- Dark window above the doors of a delivery robot. It hides a depth camera that watches the floor ahead, looking 25° down. The lenses lie at z 931, 173 ahead of mid-length, and see the floor from 0.85 m ahead.
- Datum: centre line on the floor; z up, mm. The body's skin curves both ways here; its front lies 200 ahead of mid-length at z 900 and 182 at z 940.
- Behind: a pale curved panel, 5 under the skin, with the camera's opening 58 wide from z 913 up. The window is held on this panel only, with nothing visible.
- Around: the doors' notch, half width 62 at z 909.5 and 83 at its top, z 935.5, foot corners of about 20. The doors move, so keep at least 1 clear. At its edge their surface lies 1.5 under the skin, and the window must not stand proud of it.
- Above: the head, from z 938.
- Fingerprints, cleaning sprays; 3,000 a year.

Two things must hold at once: the camera sees out and the guest doesn't see in. Smoked polycarbonate does most of that in a single moulding, coloured through, so no paint can scratch. What the tint costs the depth image has to be tested. Tint alone doesn't hide the pale panel right behind it: if it passes half the light, a quarter of the panel's brightness still comes back, and the camera's opening shows as a dark patch. So the window's back is pad-printed black outside that opening, where nothing can scratch the print. The ink is a two-part one for polycarbonate, as the adhesive holds the window by it. The opening's own edge, 3 deep and just as pale, would still show to a guest who looks down through the unprinted part; the panel's designer is asked to paint that edge black.

The window is a 3 mm piece of the body's own curve, from 1.9 to 4.9 under the skin. In front that puts it 0.4 behind the doors' edge, so a moving door can't catch it. Behind, it leaves 0.1 for the print and for adhesive on the panel, which holds it below the camera's opening and on both sides of it, without a screw.

Its outline repeats the notch 1 to 2 mm smaller: about 122 wide at the foot, 165 at the top, and from z 911.5 to 937, 1 below the head.

The front face is smooth. A field of 112 × 14, sunk by 0.5 to spare the middle from rubbing, would spoil the view: it would end at z 918, but the camera's lowest sight lines, to the floor 0.85 m ahead, leave the front face below z 917, so the step would cross the picture. A hard coat protects the front instead, which polycarbonate needs anyway against wiping and cleaning sprays. It covers the front and the edges; the back is masked, because ink and adhesive hold poorly on such a coat.

The model, in build123d:

```python
"""Brow window."""

import math
from functools import cache
from build123d import *

WALL = 3  # moulded shells
NOSE_FULL, TAIL_FULL = 3.1, 3.4  # fullness of the plan: 2 would be an ellipse
BODY_ROWS = [(60, 263, 263, 218), (140, 271, 271, 225), (230, 274.5, 274.5, 228.5), (400, 266, 273, 229.5), (580, 251, 268, 229.5),
             (720, 236, 260, 229.5), (835, 218, 249, 227), (900, 200, 241, 217), (940, 182, 235, 205), (1070, 110, 215, 160)]
BROW_Z = 938
BROW_NOTCH = (84, 62, 910)  # half widths at the top and the foot, height of the foot


def both_sides(half):
    """An outline from its half at +x."""
    return half + [(-p[0], *p[1:]) for p in half[::-1]]


def profile(points):
    """A face through corners (x, y) or (x, y, radius)."""
    if sum(a[0] * b[1] - a[1] * b[0] for a, b in zip(points, [*points[1:], points[0]])) < 0:
        points = points[::-1]
    corners, turns = [Vector(p[0], p[1]) for p in points], []
    for k, (corner, point) in enumerate(zip(corners, points)):
        if len(point) < 3 or not point[2]:
            turns.append([corner])
            continue
        back, on = (corners[k - 1] - corner).normalized(), (corners[(k + 1) % len(corners)] - corner).normalized()
        half, r = math.acos(back.dot(on)) / 2, point[2]
        turns.append([corner + back * r / math.tan(half), corner + (back + on).normalized() * (r / math.sin(half) - r), corner + on * r / math.tan(half)])
    edges = []
    for turn, following in zip(turns, [*turns[1:], turns[0]]):
        edges += [Edge.make_three_point_arc(*turn)] if len(turn) == 3 else []
        edges.append(Edge.make_line(turn[-1], following[0]))
    return Face(Wire(edges))


def prism(plane, points, start=-400, end=400):
    return Solid.extrude(plane.offset(start) * profile(points), plane.z_dir * (end - start))


def between(rows, at):
    """The row at that place, on smooth curves through the given rows that never overshoot them."""
    at = min(max(at, rows[0][0]), rows[-1][0])
    rates = [[(v - u) / (b[0] - a[0]) for u, v in zip(a, b)] for a, b in zip(rows, rows[1:])]
    slopes = [rates[0], *([2 * p * q / (p + q) if p * q > 0 else 0 for p, q in zip(a, b)] for a, b in zip(rates, rates[1:])), rates[-1]]
    k = max(i for i in range(len(rows) - 1) if rows[i][0] <= at)
    h = rows[k + 1][0] - rows[k][0]
    t = (at - rows[k][0]) / h
    return [(1 + 2 * t) * (1 - t) ** 2 * a + t * (1 - t) ** 2 * h * p + t * t * (3 - 2 * t) * b + t * t * (t - 1) * h * q
            for a, b, p, q in zip(rows[k], rows[k + 1], slopes[k], slopes[k + 1])][1:]


def plan_radius(rows, turn, z):
    nose, tail, half, *full = between(rows, z)
    reach, power = (tail, (full or [TAIL_FULL])[-1]) if math.cos(turn) > 0 else (nose, (full or [NOSE_FULL])[0])
    return (abs(math.cos(turn) / reach) ** power + abs(math.sin(turn) / half) ** power) ** (-1 / power)


def body_radius(turn, z):
    return plan_radius(BODY_ROWS, turn, z)


def surface_point(radius, turn, z, inset=0.0, level=True):
    """A point that lies inset under the surface; level keeps it at its height."""
    def on(a, h):
        return Vector(radius(a, h) * math.cos(a), radius(a, h) * math.sin(a), h)
    normal = (on(turn + 0.01, z) - on(turn - 0.01, z)).cross(on(turn, z + 2) - on(turn, z - 2)).normalized()
    if level:
        normal = Vector(normal.X, normal.Y, 0) / (normal.X ** 2 + normal.Y ** 2)
    return on(turn, z) - normal * inset


def ring(radius, z, inset=0.0, count=40, level=True):
    points = [surface_point(radius, math.pi * (1 + 2 * k / count), z, inset, level) for k in range(count)]
    return Wire([Edge.make_spline(points, periodic=True, parameters=list(range(count + 1)))])


@cache
def body(inset=0.0):
    return Solid.make_loft([ring(body_radius, z, inset) for z in range(64, 950, 68)])


@cache
def shell(form, outer=0.0, inner=WALL):
    """The wall between two insets of a lofted form."""
    forms = [form(outer), form(inner)]
    rims = [[f.outer_wire() for f in s.faces().filter_by(GeomType.PLANE).sort_by(Axis.Z)] for s in forms]
    return Solid(Shell([*(s.faces().filter_by(GeomType.BSPLINE)[0] for s in forms), *(Face(a, [b]) for a, b in zip(*rims))])).fix()


def brow_outline(grow=0.0):
    top, foot, z = BROW_NOTCH
    return both_sides([(foot + grow / 2, z - grow, 20 + grow), (top + grow, BROW_Z - 1 + max(grow, 0))])


with BuildPart() as window:  # hard-coated in front; printed black behind, outside the camera's opening
    add(shell(body, 1.9, 4.9))  # smooth in front, where the camera looks through
    add(prism(Plane.YZ, brow_outline(-1.5), -300, -100), mode=Mode.INTERSECT)

result = window.part
```
